The rear wall of a kiosk's chest, with the opening through which everything inside is fitted and serviced. A flush lift-off door will be made to suit the opening.

Datum: the middle of the chest's underside, x across, y up.

- Chest rim, 1.52 mm steel sheet. Outside corners: (±162, 0) and (±200, 106), both radius 11.5 mm, and (±200, 460), radius 45 mm. The wall sits inside the rim, flush with its rear edge.
- The rim has notches 20.4 mm wide at x = ±100, in floor and roof, to locate the wall before it is joined.
- A display 363.8 × 215.9 mm and a tray 310 × 266 mm must pass through the opening.
- To be welded inside: door stops that need 14 mm of wall below the opening, and a lock rail that needs the wall up to 32 mm above it.
- The door, about 2 kg, stands on the lower edge.
- The outside shows, and is painted. 1,000 a year.

A flat frame in the rim's own material, 1.52 mm DC01, welds and coats with the rest of the chest. Laser cutting makes outline and opening in one pass.

The outline stays 0.2 mm clear of the rim's inside. Four tongues, 20 mm wide, fill the notches and reach the outer surface, so the frame locates itself before welding and the seams can be ground flush.

The display sets the opening's width: 368 mm leaves 2 mm at each side. This full width runs from y = 110 to 409, 299 mm high, so the tray passes too. Below that the sides slope in to 298 mm, roughly along the chest's own taper.

The sill lies at y = 17. This leaves 15 mm of wall for the stops and keeps the door's foot low. Above the opening 49 mm remain, enough for the lock rail. The side strips are narrowest at 14 mm; the rim welded along them stiffens them.

CAD program (CadQuery, mm):

```python
"""Chest back."""

import cadquery as cq

SHEET = 1.52  # 16 gauge steel
CORNER_R = 10 + SHEET  # outside radius of the shells' corners
WELD_GAP = 0.2  # between pieces that are set into each other and welded
TENON_W = 20
CHEST_TENON_X = 100
CHEST_W, CHEST_H, HIP = 400, 460, 106
CHEST_CORNERS = [(162, 0, CORNER_R), (CHEST_W / 2, HIP, CORNER_R), (CHEST_W / 2, CHEST_H, 45)]
CHEST_SILL, CHEST_LINTEL = 17, 409
CHEST_OPENING = [(149, CHEST_SILL, 4), (184, 110, 10), (184, CHEST_LINTEL, 1)]


def four(pitches, centre=(0, 0)):
    """The corners of a rectangular hole pattern."""
    return [(centre[0] + i * pitches[0] / 2, centre[1] + j * pitches[1] / 2) for i in (-1, 1) for j in (-1, 1)]


def inset_corners(corners, inset):
    """All corners of a symmetric outline, moved in by inset, with their radii."""
    whole = corners + [(-x, y, r) for x, y, r in corners[::-1] if x]
    moved = []
    for before, (x, y, r), after in zip(whole[-1:] + whole, whole, whole[1:] + whole[:1]):
        a = cq.Vector(before[1] - y, x - before[0]).normalized()
        b = cq.Vector(y - after[1], after[0] - x).normalized()
        shift = (a + b) * (inset / (1 + a.dot(b)))
        moved.append((x + shift.x, y + shift.y, max(r - inset, min(r, 3))))
    return moved


def figure(corners, inset=0):
    """A sheet with a symmetric outline and rounded corners."""
    moved = inset_corners(corners, inset)
    sheet = cq.Workplane("XY").polyline([c[:2] for c in moved]).close().extrude(-SHEET)
    for x, y, r in moved:
        sheet = sheet.edges(cq.selectors.NearestToPointSelector((x, y, -SHEET / 2))).fillet(r)
    return sheet


def tenons(x, height):
    """Two tongues into a shell's floor and two into its roof."""
    return (
        cq.Workplane("XY")
        .pushPoints(four((2 * x, height - 2 * SHEET), (0, height / 2)))
        .rect(TENON_W, 2 * SHEET)
        .extrude(-SHEET)
    )


back = (
    figure(CHEST_CORNERS, SHEET + WELD_GAP)
    .union(tenons(CHEST_TENON_X, CHEST_H))
    .cut(figure(CHEST_OPENING))
)

result = back
```
